We need the anticlockwise propeller (seen from above) for a racing quadcopter of 0.41 kg, which uses two of them and two of the opposite hand. It should lift about 7.4 N at 28,000 rpm from a motor that gives 0.06 N m. It sits on a 9.2 mm flat, centred by a 1.5 mm pin 3.2 mm high, and is driven by two M2 screws 5 mm apart. The next rotor's axis is 135 mm away, the edge of the frame's plates is 67.5 mm from this one's axis, seen from above, and the arm's cable bundle lies 7 mm below the flat. Pilots hit grass and branches and change propellers at the field. 3,000 a year, before spares.

Thrust wants the largest disc that fits. A diameter of 127 mm leaves 8 mm to the next disc and, seen from above, 4 mm to the frame's plates. Three blades with 63.5 mm of pitch should give 7.4 N for about 0.06 N m, an estimate still to be tested.

I mould it in PA6, which bends in a knock and fills the 0.35 mm trailing edge. It does soften when damp.

The blade is widest, 12.5 mm, at 25 mm radius. It thins from 2.3 mm at the root to 0.8 mm at the tip, because the pull of the spinning blade builds up toward the hub: 0.6 g at 29 mm radius and 2,930 rad/s is about 150 N. Near the hub true pitch would stand the blade too steep, so its slope is held to 1 in 2 and its rise to 5.4 mm, about the hub's height.

The hub is 10.6 mm across and 5.5 mm high, with 1 degree of draft. Its holes are 1.6 mm for the pin and 2.15 mm for the screws. Two pockets from below, 4 mm deep, thin the hub so that it sinks less as it cools.

The part in build123d (millimetres):

```python
"""Propeller CCW."""

import math
from build123d import *

ALIGN_UP = (Align.CENTER, Align.CENTER, Align.MIN)
PROP_SCREW_PITCH = 5
PROP_D, PROP_PITCH, BLADES = 127, 63.5, 3
PROP_HUB_D, PROP_HUB_H, PROP_DRAFT = 10.6, 5.5, 1
PILOT_HOLE_D, PROP_HOLE_D = 1.6, 2.15
BLADE = [(3.6, 2.9, 2.9, 2.3), (7, 3.6, 3.6, 2.2), (11.5, 4.9, 4.8, 1.9), (18, 6.4, 5.6, 1.6), (25, 6.9, 5.6, 1.35), (32, 6.5, 5.2, 1.2), (40, 5.8, 4.6, 1.1),
         (48, 5, 4, 1.05), (55, 4.2, 3.4, 0.95), (59.5, 3.6, 3, 0.9), (62, 2.6, 2.85, 0.85), (PROP_D / 2 - 0.1, 0.6, 2.75, 0.8)]  # radius, to the leading edge, to the trailing edge, thickness
AEROFOIL = [(0, 0), (0.02, 0.39), (0.08, 0.72), (0.18, 0.94), (0.3, 1), (0.5, 0.88), (0.75, 0.53), (1, 0)]  # share of the chord from the nose, share of the thickness: NACA four-digit
CAMBER, TRAILING_EDGE = 0.015, 0.35  # estimated to give 7.4 N of thrust for 0.06 N m at 28,000 rpm
BLADE_Z, BLADE_RISE, ROOT_SLOPE = 2.3, 5.4, 0.5
HUB_POCKET_AT, HUB_POCKET_D, HUB_POCKET_DEPTH = 2.9, 2.2, 4  # cored from below


def mean_line(station, hand, along):
    """A point of the blade's cambered mean line, from 0 at the nose to 1 at the tail; hand 1 turns anticlockwise seen from above."""
    radius, ahead, behind, _ = station
    chord = ahead + behind
    y, slope = ahead - along * chord, min(PROP_PITCH / (2 * math.pi * radius), ROOT_SLOPE, BLADE_RISE / chord)
    return Vector(radius, hand * y, BLADE_Z + slope * y + 4 * CAMBER * chord * along * (1 - along))


def blade_section(station, hand):
    """The aerofoil: from the tail along the back, round the nose, and along the face to the tail."""
    def skin(along, share, side):
        land = TRAILING_EDGE * along
        return mean_line(station, hand, along) + Vector(0, 0, side * (land + (station[3] - land) * share) / 2)
    rows = [(*row, 1) for row in AEROFOIL[:0:-1]] + [(*row, -1) for row in AEROFOIL]
    points = [skin(*row) for row in rows]
    outline = Edge.make_spline(points, parameters=[-side * math.sqrt(along) for along, _, side in rows])
    return Face(Wire([outline, Edge.make_line(points[-1], points[0])]))


hand = 1

with BuildPart() as blade:
    loft([blade_section(station, hand) for station in BLADE])
with BuildPart() as prop:
    Cone(PROP_HUB_D / 2, PROP_HUB_D / 2 - PROP_HUB_H * math.tan(math.radians(PROP_DRAFT)), PROP_HUB_H, align=ALIGN_UP)
    fillet(prop.edges().sort_by(Axis.Z)[-1], 0.4)
    with PolarLocations(0, BLADES):
        add(blade.part)
    Hole(PILOT_HOLE_D / 2)
    with GridLocations(PROP_SCREW_PITCH, 0, 2, 1):
        Hole(PROP_HOLE_D / 2)
    with GridLocations(0, 2 * HUB_POCKET_AT, 1, 2):
        Cone(HUB_POCKET_D / 2, HUB_POCKET_D / 2 - 0.1, HUB_POCKET_DEPTH, align=ALIGN_UP, mode=Mode.SUBTRACT)

result = prop.part
```
